- Ties a robot finger's middle segment to a fixed post, so that the finger folds as its root turns.
- Datum: the fixed post at (0, 0), X toward the moving pin.
- Both pins are M2 screws, parallel, 29 mm apart. Each has a 0.3 mm nylon washer on one side of the link and a lock nut on the other.
- The link swings 72 degrees about the post. At full curl, the centre of an M3 nut, 6.4 mm across corners, comes to 7.4 mm from the line between the pins, in the link's own layer.
- With the finger open, the foot of the post's steel bracket is beside the link, in the same layer. Its edge is 4.0 mm from the line between the pins, about 7 mm along from the post.
- Load: 10 N, push or pull.
- Quantity: 3,200 a year, four per hand. Dry, indoors.

The line between the pins is free, so the link is a straight strip with round ends, laser cut from 0.91 mm stainless 304 and tumbled.

The bracket's foot and the M3 nut set the width. At 6 mm the link clears the foot by 4.0 - 3 = 1.0 mm and passes the nut with 7.4 - 3.2 - 3 = 1.2 mm to spare. The same width puts each hole's centre 3 mm from the edge, 1.5 times the screw.

Strength is no issue: 10 N over the 3.8 x 0.91 mm left beside a hole is about 3 MPa. Holes are 2.2 mm, large enough against the sheet's thickness to cut cleanly and free on an M2 screw.

CAD program (OpenSCAD, mm):

```openscad
// Drive link.

$fn = 96;

SHEET = 0.91;
M2_HOLE = 2.2;
LINK_W = 6;
length = 29;
width = LINK_W;

eps = 0.01;

difference() {
    linear_extrude(SHEET)
        hull()
            for (x = [0, length])
                translate([x, 0])
                    circle(d = width);

    for (x = [0, length])
        translate([x, 0, -eps])
            cylinder(d = M2_HOLE, h = SHEET + 2 * eps);
}
```
